This is the bottom of a welded box that carries two leg joints of a motion platform and stands across the seam of two floor plates. Measured outward from the machine's centre and sideways from the box's centre line, it reaches from 600 to 1,005 mm between side plates 330 mm apart; the floor plates hold M14 threads at 632 and 968 mm, ±43 and ±129 mm aside, and 8 mm dowels at 935 mm, ±108 mm aside, and at 616 mm, +108 mm aside. Two round joint housings hang down to 7 mm above the floor plates, between 732 and 819 mm out and 43 to 133 mm either side, the box is closed above and must be welded from inside, it may be pulled up with 34 kN, and 60 are needed a year.

The box has to sit flat, locate on two separate plates and leave room for the housings. A 15 mm S235 plate, laser-cut to 405 × 330 mm, does this and welds well.

The housings hang lower than the plate's upper face, so a window of 160 × 290 mm opens between 700 and 860 mm out. It clears them by at least 12 mm sideways, and the welding torch goes in through it.

Eight holes of 15.5 mm pass the M14 bolts. Two dowel holes are 8.03 mm. The third, at 616 mm, is a slot 12 × 8.05 mm along the centre line: with the round hole on the same side it fixes the box's angle to one plate without needing an exact pitch. The last hole hinges the box to the other plate.

These three are reamed and milled only after welding, because the heat would move them.

CAD program (build123d, mm):

```python
"""Pedestal foot."""

from build123d import *

EDGE = 0.5  # broken edges
FIT = 0.05  # play of a dowel across its slot
METRIC = {4: (0.7, 4.5, 8, 4.5), 5: (0.8, 5.5, 10, 5.5), 6: (1, 6.6, 11, 7), 8: (1.25, 9, 15, 9), 10: (1.5, 11, 17, 11), 14: (2, 15.5, 24, 15), 20: (2.5, 22, 33, 21)}
TOE_R, HEEL_R, PEDESTAL_W = 1005, 600, 350
FOOT_T = 15
WEB_T = 10
FOOT_WINDOW, FOOT_WINDOW_R = (160, 290), 780  # clears the swivel cans and lets the torch in
FOOT_BOLT_RS, RIB_PITCH = (632, 968), 86
FOOT_BOLT_D = 14
BASE_DOWEL_D = 8
BASE_DOWEL_PLAY = 0.03
BASE_DOWELS, BASE_SLOT_AT, BASE_SLOT_L = [(935, 108), (935, -108)], (616, 108), 12
FOOT_BOLTS = [(r, k * RIB_PITCH) for r in FOOT_BOLT_RS for k in (-1.5, -0.5, 0.5, 1.5)]

with BuildPart() as foot:
    with BuildSketch():
        with Locations(((TOE_R + HEEL_R) / 2, 0)):
            Rectangle(TOE_R - HEEL_R, PEDESTAL_W - 2 * WEB_T)
        with Locations((FOOT_WINDOW_R, 0)):
            RectangleRounded(*FOOT_WINDOW, 20, mode=Mode.SUBTRACT)
        with Locations(*FOOT_BOLTS):
            Circle(METRIC[FOOT_BOLT_D][1] / 2, mode=Mode.SUBTRACT)
    extrude(amount=FOOT_T)
    with BuildSketch():
        with Locations(*BASE_DOWELS):
            Circle((BASE_DOWEL_D + BASE_DOWEL_PLAY) / 2)
        with Locations(BASE_SLOT_AT):
            SlotOverall(BASE_SLOT_L, BASE_DOWEL_D + FIT)
    extrude(amount=FOOT_T, mode=Mode.SUBTRACT)
    chamfer(foot.edges(Select.LAST).group_by(Axis.Z)[-1], EDGE)

result = foot.part
```
